A camera slide on a drone has two 10 mm rails. This part locks one of them by hand at any position and lets it run free when released. Datum is the rail's axis, with y up and x to the side.

The part bolts to the underside of a 2 mm plate at y 11.5. Two countersunk M2.5 × 6 screws come down through the plate at x ±8. The crew turns a knurled M4 × 16 thumb screw with a 16 mm head; it must be reached from below, on the −x side, where the space is open. A 4.5 mm screw head sits under the plate at x 3.5, 10 mm along the rail from the clamp's middle.

The slide carries 1.5 kg and may be jolted with 45 N along the rail. Fingers give about 0.3 N m. Quantity: 300 a year.

One hand movement has to grip a plain tube, so I make the clamp in one piece with a jaw that springs. It is milled from 6061-T6, 8 mm thick, with the slit cut last.

The bore is 10.1 mm, so the rail slides freely when the screw is loose. A 1.5 mm slit runs from the bore out through the −x side. Opposite it, a quarter ring only 2.45 mm thick lets the lower jaw bend. The thumb screw stands at x −13, passes a 4.2 mm hole in the jaw and threads into the fixed half over nearly 8 mm. Its tip stops 3 mm below the plate.

At 0.3 N m the screw pulls about 0.3 / (0.2 × 0.004) = 375 N. Even if the rail felt only that, two faces at a friction of 0.15 would hold 110 N against the 45 N jolt. The real grip is to be tested.

The foot has two M2.5 threads, 5.5 mm deep, for screws that enter 4 mm. Half the 8 mm thickness leaves almost 4 mm to the neighbouring screw head.

The model, in CadQuery:

```python
"""Rail clamp. The rail runs along z; the foot faces +y. Its thumb screw locks the payload slide."""

import math

import cadquery as cq

M25 = 2.5
M25_DRILL = 2.05
M4 = 4
M4_CLEAR = 4.2
LEAD_IN = 0.3
MILL_ROUND = 2.6
SLIT_W = 1.5
HANGER_W = 21
HANGER_DROP = 11.5
HANGER_PITCH = 16
HANGER_TAP, HANGER_DRILL = 5.5, 6.5
RAIL_CLAMP_T = 8
RAIL_CLAMP_BORE = 10.1
RAIL_CLAMP_R = 7.5
RAIL_CLAMP_EAR = 3
THUMB_X = -13
THUMB_LAND = 4.5


def tapped_hole(plane, points, thread, drill, depth, drilled):
    """The cutter for blind tapped holes, sunk along the workplane's normal at each point."""
    return (
        plane.pushPoints(points)
        .circle(thread / 2)
        .extrude(depth)
        .pushPoints(points)
        .circle(drill / 2)
        .extrude(drilled)
    )


def rail_clamp_outline():
    """The thin quarter ring is the jaw's spring."""
    lug, ring, ear = THUMB_X - THUMB_LAND, RAIL_CLAMP_R, HANGER_W / 2
    mid = ring * math.sqrt(0.5)
    return (
        cq.Workplane("XY")
        .moveTo(0, -ring)
        .threePointArc((mid, -mid), (ring, 0))
        .lineTo(ring, RAIL_CLAMP_EAR)
        .lineTo(ear, RAIL_CLAMP_EAR)
        .lineTo(ear, HANGER_DROP)
        .lineTo(lug, HANGER_DROP)
        .lineTo(lug, -ring)
        .close()
    )


clamp = (
    rail_clamp_outline()
    .moveTo(0, 0)
    .circle(RAIL_CLAMP_BORE / 2)
    .extrude(RAIL_CLAMP_T / 2, both=True)
    .edges(cq.selectors.RadiusNthSelector(0))
    .chamfer(LEAD_IN)
    .edges(cq.selectors.NearestToPointSelector((RAIL_CLAMP_R, RAIL_CLAMP_EAR, 0)))
    .fillet(MILL_ROUND)
)

slit = cq.Workplane("XY", origin=(THUMB_X - THUMB_LAND, 0, 0)).box(
    THUMB_LAND - THUMB_X, SLIT_W, RAIL_CLAMP_T, centered=(False, True, True)
)

hanger_holes = tapped_hole(
    cq.Workplane("XZ", origin=(0, HANGER_DROP, 0)),
    [(s * HANGER_PITCH / 2, 0) for s in (-1, 1)],
    M25, M25_DRILL, HANGER_TAP, HANGER_DRILL,
)

thumb_hole = (
    cq.Workplane("XZ")
    .moveTo(THUMB_X, 0)
    .circle(M4 / 2)
    .extrude(-HANGER_DROP)
    .moveTo(THUMB_X, 0)
    .circle(M4_CLEAR / 2)
    .extrude(RAIL_CLAMP_R)
)

result = clamp.cut(slit).cut(hanger_holes).cut(thumb_hole)
```
